- Turns a piston's stroke of 5.25 into at least 4 mm of travel at three gripper jaws.
- Datum: axis, and the cam's underside at its lowest position.
- Jaw hooks at 30°, 150° and 270°. Each bears on a slope that is 4 from the axis at z = 0 and moves out 0.8 per mm of height. Square to the slope, the hook has a head 7.98 wide and 2.5 thick, then a neck 4 wide and 3 long. The hook reaches from z = 0 to 9.7, and its nose ends 6.8 from the axis with the jaws open.
- Hooks go in first; the cam then rises and must catch all three unseen.
- Room: a three-armed pocket, arms 13 wide and 13.5 long, up to z = 14.4.
- A 12 mm guide bore from z = 14.4 to 23.7, with a rod seal.
- The piston seats at z = 26.2, held by an M5 bolt reaching 10 into the stem, with a 9 x 1 O-ring.
- Force: 754 N down, 686 N up, at worst all on one jaw.
- 1,500 a year, greased.

The cam slides under load on three hooks and in a seal, so I use 16MnCr5, case-hardened, with the 11.95 mm stem ground. It is turned first; then the arms and inclined T-slots are milled.

Each slot is 8.28 mm wide for the hook's head and 4.3 mm for its neck. It leaves the head 0.15 mm of play square to the slope, which costs 0.19 mm of the 4.2 mm that the slope gives. The lips are 2.55 mm thick. With one jaw taking all 686 N and no help from friction, they pull with about 1,100 N on 21 mm² when closed, or 52 MPa, which hardened faces stand.

The arms are 12 mm wide on a 25 mm head, 8.7 high, so the cam clears its pocket by 0.45 mm at the top of the stroke. From 7.5 mm up the slope each slot flares by 10°, which guides the hooks in as the cam rises. The stem ends in a 9.2 mm boss, 0.75 high, that leaves room for the O-ring.

The model, in build123d:

```python
"""Wedge cam."""

from math import atan, cos, degrees, radians, sin, tan
from typing import NamedTuple
from build123d import *

JAW_PROUD = 3
LEAD_IN = 0.3
Z_BODY = JAW_PROUD
JAW_ANGLES = (270, 30, 150)
JAW_W = 7.98
RATIO = 0.8
WEDGE = degrees(atan(RATIO))
HOOK_Z = 5.3
WEDGE_R = 4
HOOK_T, HOOK_GROOVE, HOOK_NECK = 2.5, 3, 4
HOOK_PLAY, HOOK_SIDE_PLAY = 0.15, 0.3
CAM_D, CAM_ARM_W, CAM_ROOT_R = 25, 12, 3.2
CAM_H = 8.7  # a jaw whose nose rests on the head's top edge has its hook 0.5 inside the lips
FLARE_START, FLARE = 7.5, 10  # each cam slot widens toward its mouth: from where along the slope, and the angle
ROD_D = 12
ROD_PLAY = 0.05
GUIDE_TOP = 26
STEM_SEAT = 2.5
FACE_SEAL_DEPTH = 0.75
STEM_BOSS_D = 9.2
CAM_L = Z_BODY + GUIDE_TOP + STEM_SEAT - HOOK_Z
DOWN = (0, 0, -1)
ON_BASE = (Align.CENTER, Align.CENTER, Align.MIN)
FROM_LEFT = (Align.MIN, Align.CENTER)
PITCH = {2: 0.4, 2.5: 0.45, 3: 0.5, 4: 0.7, 5: 0.8, 8: 1}  # by thread diameter; 8 is the fine thread M8 x 1
OUT = 40  # a length that runs clear of any piece


class Drilled(NamedTuple):
    """A hole: its mouth, direction, diameter and full depth. A tapped or reamed one has that size to the depth `sized`."""
    at: tuple
    along: tuple
    d: float
    depth: float
    kind: str = "plain"  # plain, flat, tapped or reamed
    sized: float = 0

    @property
    def core(self):
        return round(self.d - {"tapped": PITCH.get(self.d), "reamed": 0.2}.get(self.kind, 0), 2)


STEM_THREAD = [Drilled((0, 0, CAM_L), DOWN, 5, 13, "tapped", 11.5)]


def drill(holes, mouth=0.0):
    """Takes holes out of the piece being built; mouth is the chamfer at their entry."""
    for hole in holes:
        with Locations(Plane(hole.at, z_dir=hole.along)):
            Cylinder(hole.core / 2, hole.depth, align=ON_BASE, mode=Mode.SUBTRACT)
            if hole.sized:
                Cylinder(hole.d / 2, hole.sized, align=ON_BASE, mode=Mode.SUBTRACT)
            if hole.kind == "plain":  # a mouth on a curved wall is cleared
                Cylinder(hole.d / 2, 0.6, mode=Mode.SUBTRACT)
            if mouth:
                Cone(hole.d / 2 + mouth, hole.d / 2, mouth, align=ON_BASE, mode=Mode.SUBTRACT)


def half_section(*points):
    """A face in XZ through (radius, height) points, to revolve about Z."""
    with BuildSketch(Plane.XZ) as section:
        Polygon(*points, align=None)
    return section.sketch


def wedge_plane(r, z):
    """The wedge face through (r, 0, z): its x runs up the slope, its z outward and down."""
    a = radians(WEDGE)
    return Plane((r, 0, z), x_dir=(sin(a), 0, cos(a)), z_dir=(cos(a), 0, -sin(a)))


def flared_flank(width, end):
    """One flank of a cam slot on the wedge face, from below the cam up to `end`."""
    return [(-6, width / 2), (FLARE_START, width / 2), (end, width / 2 + (end - FLARE_START) * tan(radians(FLARE)))]


def three_arms(length, width, root_r, tip_r=0.0):
    with BuildSketch() as arms:
        with PolarLocations(0, 3, JAW_ANGLES[0]):
            Rectangle(length, width, align=FROM_LEFT)
        fillet(arms.vertices().sort_by_distance((0, 0, 0))[:3], root_r)
        if tip_r:
            fillet(arms.vertices().sort_by_distance((0, 0, 0))[-6:], tip_r)
    return arms.sketch


stem, shoulder = (ROD_D - ROD_PLAY) / 2, CAM_L - FACE_SEAL_DEPTH
with BuildPart() as cam:
    Cylinder(CAM_D / 2, CAM_H, align=ON_BASE)
    extrude(three_arms(OUT, CAM_ARM_W, CAM_ROOT_R), amount=CAM_H, mode=Mode.INTERSECT)
    # An inclined T-slot with a flared mouth in each arm, under a face parallel to it
    slopes = [Plane(Rot(0, 0, angle) * wedge_plane(WEDGE_R, 0).location) for angle in JAW_ANGLES]
    for width, height in ((JAW_W, HOOK_T + HOOK_PLAY), (HOOK_NECK, OUT)):
        flank = flared_flank(width + HOOK_SIDE_PLAY, OUT / 2)
        with BuildSketch(*slopes):
            Polygon(*[(s, -y) for s, y in flank], *flank[::-1], align=None)
        extrude(amount=height, mode=Mode.SUBTRACT)
    with Locations(*[slope.offset(HOOK_T + HOOK_GROOVE - HOOK_SIDE_PLAY) for slope in slopes]):
        Box(OUT, OUT, OUT, align=ON_BASE, mode=Mode.SUBTRACT)
    # The stem ends in a boss that the piston is bolted to, with the O-ring round it
    revolve(half_section((0, CAM_H), (stem, CAM_H), (stem, shoulder - 2 * LEAD_IN), (stem - LEAD_IN, shoulder), (STEM_BOSS_D / 2, shoulder), (STEM_BOSS_D / 2, CAM_L), (0, CAM_L)))
    drill(STEM_THREAD)

result = cam.part
```
